Lumps of undissolved powder and leaves get into a spray tank as it is filled. A removable strainer in the filler should catch them.

- It hangs in an opening of 180 × 58 mm, corner radius 16. Datum: the face round this opening.
- A ridge 1.5 mm high surrounds the face and leaves 188 × 66 mm inside it. The lid seals outside the ridge.
- Below, 15 mm down, screw strips narrow the room to 59 mm.
- As the tank fills, its air can leave only through this opening.
- It must stop anything thicker than 2 mm and let a hose fill at 40 L/min without overflowing.
- A gloved hand lifts it out and knocks it clean.
- Pesticide and fertiliser, neat. 1,500 a year.

A moulded polypropylene tray with slots in its floor needs no mesh to tear or corrode, and comes out of a simple two-part mould.

The rim, 187 × 65 mm and 1.5 mm thick, lies inside the ridge and flush with it, so the lid's seal never touches it. The body hangs 45 mm deep. Its sides lean in by 3°, which releases it from the mould and adds to its clearance from the screw strips.

The floor has 58 slots of 1.5 × 18 mm, 1,566 mm² in all. At 40 L/min the liquid passes at 0.43 m/s. With a discharge factor of 0.6 that needs about 26 mm of head, and the basket is about 45 mm deep inside, so with air free to leave the tank it doesn't overflow until nearly a quarter of the slots are clogged.

Under a plain rim the air isn't free to leave: the rim covers the opening and the liquid covers the floor's slots, so the basket gulps and can overflow at 40 L/min. The body is therefore only 55 mm wide at the top, and the rim has five slots of 1.5 × 18 mm along each long side, over the 1.6 mm gap that this leaves. They pass the air at 2.5 m/s, which costs about 1 mm of head, and are as narrow as those in the floor.

A fin 50 mm long stands on the solid strip between the two rows of slots. It blocks none of them, reaches almost to the rim and gives a gloved hand something to pinch.

The model, in FreeCAD:

```python
"""Filler basket. A slotted strainer that hangs in the filler's opening; the fin in its middle is its grip. The face round the opening lies at z = 804 (COLLAR_TOP)"""

import math
import FreeCAD as App
import Part
from FreeCAD import Vector

NECK_W = 196
NECK_L = 74
NECK_R = 24
COLLAR_TOP = 804


def slope(angle):
    return math.tan(math.radians(angle))


def outline(w, l, z, r=0):
    x, y = w / 2, l / 2
    if not r:
        return Part.makePolygon([Vector(-x, -y, z), Vector(x, -y, z), Vector(x, y, z), Vector(-x, y, z), Vector(-x, -y, z)])
    k = r * (1 - math.sqrt(0.5))
    return Part.Wire([
        Part.LineSegment(Vector(-x + r, -y, z), Vector(x - r, -y, z)).toShape(),
        Part.Arc(Vector(x - r, -y, z), Vector(x - k, -y + k, z), Vector(x, -y + r, z)).toShape(),
        Part.LineSegment(Vector(x, -y + r, z), Vector(x, y - r, z)).toShape(),
        Part.Arc(Vector(x, y - r, z), Vector(x - k, y - k, z), Vector(x - r, y, z)).toShape(),
        Part.LineSegment(Vector(x - r, y, z), Vector(-x + r, y, z)).toShape(),
        Part.Arc(Vector(-x + r, y, z), Vector(-x + k, y - k, z), Vector(-x, y - r, z)).toShape(),
        Part.LineSegment(Vector(-x, y - r, z), Vector(-x, -y + r, z)).toShape(),
        Part.Arc(Vector(-x, -y + r, z), Vector(-x + k, -y + k, z), Vector(-x + r, -y, z)).toShape(),
    ])


def block(w, l, z0, z1, r=0, draft=0):
    """The rectangle, with corners r, from z0 to z1; it narrows by the draft on its way."""
    less = abs(z1 - z0) * slope(draft)
    top = outline(w - 2 * less, l - 2 * less, z1, r and r - less)
    return Part.makeLoft([outline(w, l, z0, r), top], True, True)


def filler(grow, z0, z1, draft=0):
    return block(NECK_W + 2 * grow, NECK_L + 2 * grow, z0, z1, r=NECK_R + grow, draft=draft)


def grid(dx, dy, nx, ny, w, l, z, h):
    """Boxes w x l x h on z, in nx columns and ny rows centred on the origin."""
    return [
        Part.makeBox(w, l, h, Vector((i - (nx - 1) / 2) * dx - w / 2, (j - (ny - 1) / 2) * dy - l / 2, z))
        for i in range(nx)
        for j in range(ny)
    ]


BASKET_RIM, BASKET_FOOT = COLLAR_TOP + 1.5, COLLAR_TOP - 45

piece = filler(-4.4, COLLAR_TOP, BASKET_RIM, draft=1)
piece = piece.fuse(filler(-9.6, COLLAR_TOP, BASKET_FOOT, draft=3))
piece = piece.cut(filler(-11.2, BASKET_RIM, BASKET_FOOT + 1.8, draft=3))
slots = grid(5, 21, 29, 2, 1.5, 18, BASKET_FOOT, 2)
piece = piece.cut(Part.makeCompound(slots))
vents = grid(28, 56.5, 5, 2, 18, 1.5, COLLAR_TOP, 2)  # the tank's air leaves here, past the body
piece = piece.cut(Part.makeCompound(vents))
piece = piece.fuse(block(50, 2.2, BASKET_FOOT + 1, BASKET_RIM - 2, draft=0.55))

result = piece.removeSplitter()
Part.show(result)
```
